Behind a robot's shoulder, a crank carries this weight to balance the forearm; it should give at least 1.7 kN m about the shoulder axis when the crank is level. With x forward from that axis and z up, the crank offers a flat seat at z = 55 with four M20 threads at x = -458 and -508, y = ±88. A connecting rod 54 mm wide swings through the middle plane, from a pin at x = -400. Spring cylinders, 200 mm across and centred at y = ±252, pass its upper flanks when the arm leans back. At its lowest, 32° down, it hangs over a 210 mm square motor and a stop block, and two buffers at y = ±198 meet its underside about 600 mm behind the axis with 50 kN each. When the robot's arm folds back toward the weight, two 40 mm buffers on it, at y = ±75, meet the weight's top about 575 mm behind the axis. 400 a year.

Only mass at a distance counts here, so cheap, dense grey iron is the material, sand-cast on its side. About 272 kg with its centre some 0.73 m behind the axis gives 272 x 9.81 x 0.73 = 1.9 kN m.

Two arms reach forward to the crank's seat, and the rod passes between them in an 84 mm groove, 15 mm clear on each side. The flanks carry a slanting facet for the spring cylinders. Two hollows in the underside clear the motor and the stop block.

A solid block would cool slowly in its middle. Three cross slots, 25 mm wide and 99 mm apart, divide it into webs of 74 mm. They open only along the underside, where one core forms them together with the hollows. The foremost slot's mouth stays within y = ±120, so that the buffers' inner halves meet closed iron. Their outer halves need the flanks' full width: the lower buffers are 100 mm across and reach out to y = ±248. Flanks that narrowed toward the crank would end at about ±206 there. Only some 60% of each face would bear, which at the same squeeze gives about 30 kN in place of 50, and the weight would sink too far. So the flanks stay 262 mm out, trimmed there only by the facet, which runs out just beyond the buffers' rims.

The part in CadQuery (millimetres):

```python
"""Counterweight."""

import math
import cadquery as cq

SIDES = (1, -1)  # far side, near side


def oblong(x0, x1, y0, y1, radius=0):
    return [(x0, y0, radius), (x1, y0, radius), (x1, y1, radius), (x0, y1, radius)]


def mirrored(half):
    """An outline from its upper half."""
    return half + [(p[0], -p[1], *p[2:]) for p in half[::-1] if p[1]]


SHOULDER_AHEAD, SHOULDER_HEIGHT = 200, 800
CRANK = 400
DRAFT = 1.5
WEIGHT_OVERRUN = -28 - 4
WEIGHT_SEAT = 55
WEIGHT_FACE = oblong(-546, -330, -160, 160)
ROD_SWEEP = [(-CRANK, -46), (-CRANK + 640, 210), (-CRANK + 640, 320), (-CRANK - 640, 320), (-CRANK - 640, 210)]
WEIGHT = [(-550, -24, 22), (-660, -80, 60), (-722, -132, 30), (-868, -170, 24), (-904, 20, 300), (-890, 160, 80), (-846, 250, 22), (-550, 124, 22)]
WEIGHT_ARM = [(-345, WEIGHT_SEAT - 7, 10), (-770, WEIGHT_SEAT - 7, 12), (-882, 186, 20), (-842, 290, 18), (-345, 76, 12)]
WEIGHT_HALF, WEIGHT_ARM_HALF, WEIGHT_GROOVE, WEIGHT_EDGE = 262, 145, 42, 8
OVERRUN_AT = cq.Location((SHOULDER_AHEAD, 0, SHOULDER_HEIGHT), (0, 1, 0), WEIGHT_OVERRUN).inverse
STOP_SWEEP = [(250, 120), (484, 120), (484, 226, 10), (456, 232, 10), (456, 292, 12), (428, 309, 12), (250, 309)]
MOTOR_SWEEP, MOTOR_SWEEP_HALF = oblong(-292, -150, 330, 496, 16), 120
WEIGHT_SLOT, SLOT_HALF = 25, 222
SLOT_FINGER, SLOT_HORN, SLOT_HORN_Y = (66, 121), oblong(-620, -532, 82, 126, 14), (82, 104)  # each slot reaches up into the two arms, and the foremost on into their roots
WEIGHT_SLOTS = {-815: (94, 240, [(200, SLOT_FINGER[1], 20), (96, SLOT_HALF, 20), (-200, SLOT_HALF)]), -716: (52, 198, [(142, SLOT_FINGER[1], 20), (50, 210, 20), (-200, 210)]),
                -617: (10, 156, [(84, SLOT_FINGER[1], 20), (26, 176, 16), (-14, 176, 12), (-22, MOTOR_SWEEP_HALF, 12), (-120, MOTOR_SWEEP_HALF)])}  # roof, fingers' tip, flank
FACET_AT, FACET_SLOPE, FACET_LEAN = (-850, WEIGHT_ARM_HALF, 230), 29, 42  # under the facets the flanks keep their full width, for the buffers
WEIGHT_SCREWS = [(x, s * 88) for x in (-458, -508) for s in SIDES]
SCREW_CLEARANCE, SCREW_COUNTERBORE, SCREW_GRIP, SCREW_SUNK = 22, 33, 28, 70


def outline(points, plane="XY", origin=(0, 0, 0)):
    """A closed wire through corners (x, y) or (x, y, radius)."""
    corners, runs = [cq.Vector(p[0], p[1]) for p in points], []
    for k, p in enumerate(points):
        here = corners[k]
        if len(p) < 3 or not p[2]:
            runs.append([here])
            continue
        a, b = (corners[k - 1] - here).normalized(), (corners[(k + 1) % len(points)] - here).normalized()
        half = a.getAngle(b) / 2
        back = p[2] / math.tan(half)
        runs.append([here + a * back, here + (a + b).normalized() * (p[2] / math.sin(half) - p[2]), here + b * back])
    if sum(a.cross(b).z for a, b in zip(corners, corners[1:] + corners[:1])) < 0:
        runs = [run[::-1] for run in runs[::-1]]
    wire = cq.Workplane(plane, origin=origin).moveTo(runs[0][-1].x, runs[0][-1].y)
    for run in runs[1:]:
        wire = wire.lineTo(run[0].x, run[0].y)
        if len(run) > 1:
            wire = wire.threePointArc((run[1].x, run[1].y), (run[2].x, run[2].y))
    if len(runs[0]) > 1:
        first, middle, last = runs[0]
        wire = wire.lineTo(first.x, first.y).threePointArc((middle.x, middle.y), (last.x, last.y))
    return wire.close()


def slab(points, half, edge=0):
    """A cast body from its side view, with draft both ways from the parting."""
    body = outline(points, "XZ").extrude(half, taper=DRAFT)
    if edge:
        body = body.faces("<Y").edges().fillet(edge)
    return body.mirror("XZ", union=True)


def counterweight_skin():
    body = slab(WEIGHT, WEIGHT_HALF)
    facet_place = (
        cq.Location(FACET_AT)
        * cq.Location((0, 0, 0), (0, 1, 0), FACET_SLOPE)
        * cq.Location((0, 0, 0), (1, 0, 0), -FACET_LEAN)
    )
    facet = cq.Workplane(obj=outline(oblong(-200, 450, -30, 250)).extrude(250).val().moved(facet_place))
    body = body.cut(facet).cut(facet.mirror("XZ"))
    body = (
        body.faces()
        .filter(lambda f: abs(f.normalAt().y) > 0.5)
        .edges()
        .filter(lambda e: abs(e.positionAt(0.5).y) > WEIGHT_ARM_HALF)
        .fillet(WEIGHT_EDGE)
    )
    return body.union(slab(WEIGHT_ARM, WEIGHT_ARM_HALF, 5))


def counterweight_room():
    return outline(ROD_SWEEP, "XZ").extrude(WEIGHT_GROOVE, both=True)


def counterweight_hollows():
    stop = outline(STOP_SWEEP, "XZ").revolve(360, (0, 0, 0), (0, 1, 0))
    motor = outline(MOTOR_SWEEP, "XZ").extrude(MOTOR_SWEEP_HALF, both=True)
    hollows = [cq.Workplane(obj=sweep.val().moved(OVERRUN_AT)) for sweep in (stop, motor)]
    for x, (roof, tip, flank) in WEIGHT_SLOTS.items():
        half = [(roof, SLOT_FINGER[0], 20), *((tip, y, 20) for y in SLOT_FINGER), *flank]
        hollows.append(outline(mirrored(half), "ZY", (x, 0, 0)).extrude(WEIGHT_SLOT / 2, both=True))
    horn = outline(SLOT_HORN, "XZ", (0, SLOT_HORN_Y[1], 0)).extrude(SLOT_HORN_Y[1] - SLOT_HORN_Y[0])
    return hollows + [horn, horn.mirror("XZ")]


part = counterweight_skin().cut(counterweight_room())
for hollow in counterweight_hollows():
    part = part.cut(hollow)
part = part.cut(outline(WEIGHT_FACE, "XY", (0, 0, WEIGHT_SEAT - 10)).extrude(10))

# Clearance holes, counterbored above the heads' seat
result = (
    part.copyWorkplane(cq.Workplane("XY", origin=(0, 0, WEIGHT_SEAT + SCREW_GRIP + SCREW_SUNK)))
    .pushPoints(WEIGHT_SCREWS)
    .cboreHole(SCREW_CLEARANCE, SCREW_COUNTERBORE, SCREW_SUNK, SCREW_GRIP + SCREW_SUNK)
)
```
